Needed: the last, downward-pointing member of a biting arm on a combat robot. One is built a year.

Its lower end holds the socket for a replaceable steel tip. The socket has a round 25 mm collar that lies on the end and a round spigot, 20.8 mm across and 20 mm long, that goes inside; it is welded on. From that end, 87.6 mm up the centre line, it joins a 25 mm square steel tube that comes in at 37 degrees to it. Flat side plates, 25 mm apart, are welded along both sides.

The bite pushes 2 kN straight up the member. Half an opponent, 13.5 kg, may also hang from the tip, 58 mm below the lower end, and pull from any side.

Square tube of 25 mm continues the arm's line and lies flat between the side plates. I choose a 2 mm wall in S355: it leaves a 21 mm bore, which centres the 20.8 mm spigot without machining. Such tube is mostly welded, and a seam inside is filed flush over the lower 20 mm, since the spigot has only 0.1 mm of play at each side.

The loads are modest for it. 2 kN along the tube on 177 mm² is 11 MPa. 13.5 kg pulling sideways at the tip bends the upper end with 132 N x 0.146 m = 19 N m, which is 16 MPa on 1,230 mm³. So the bore and the welds set the wall, and the spare strength is there for blows.

The lower end is sawn square, so that the socket's collar seats on all four walls and the tip points along the tube. The round collar leaves gaps of up to 1.9 mm at the corners of the bore, and the weld must close them. The upper end is mitred at 18.5 degrees, half the angle of the joint, and meets an equal cut on the other tube.

The part in FreeCAD (millimetres):

```python
"""Beak tube. It lies along x, from the joint at its upper end (x = 0) down to its lower end (x = 87.6)."""

import FreeCAD as App
import Part
from FreeCAD import Vector
from math import degrees, radians, tan

BOX = (25, 2, 3)  # square tube: size, wall, corner radius
SPINE = [Vector(0, 0, 0), Vector(416, 0, 209.5), Vector(577, 0, 157), Vector(659, 0, 18), Vector(649, 0, -69)]
SPINE_WAYS = [b - a for a, b in zip(SPINE, SPINE[1:])]

size, wall, corner = BOX
length = round(SPINE_WAYS[3].Length, 2)
bevel = -round(degrees(SPINE_WAYS[2].getAngle(SPINE_WAYS[3])) / 2, 2)


def rounded(width, radius):
    """A square bar along x with rounded corners, longer than the tube at both ends."""
    bar = Part.makeBox(length + 2 * size, width, width, Vector(-size, -width / 2, -width / 2))
    return bar.makeFillet(radius, [e for e in bar.Edges if e.Length > length])


tube = rounded(size, corner).cut(rounded(size - 2 * wall, corner - wall))

# Side view between the bevelled upper end and the square lower end
slant = size * tan(radians(bevel))
outline = Part.makePolygon([
    Vector(-slant, -size, -size),
    Vector(length, -size, -size),
    Vector(length, -size, size),
    Vector(slant, -size, size),
    Vector(-slant, -size, -size),
])
between = Part.Face(outline).extrude(Vector(0, 2 * size, 0))

result = tube.common(between)
Part.show(result)
```
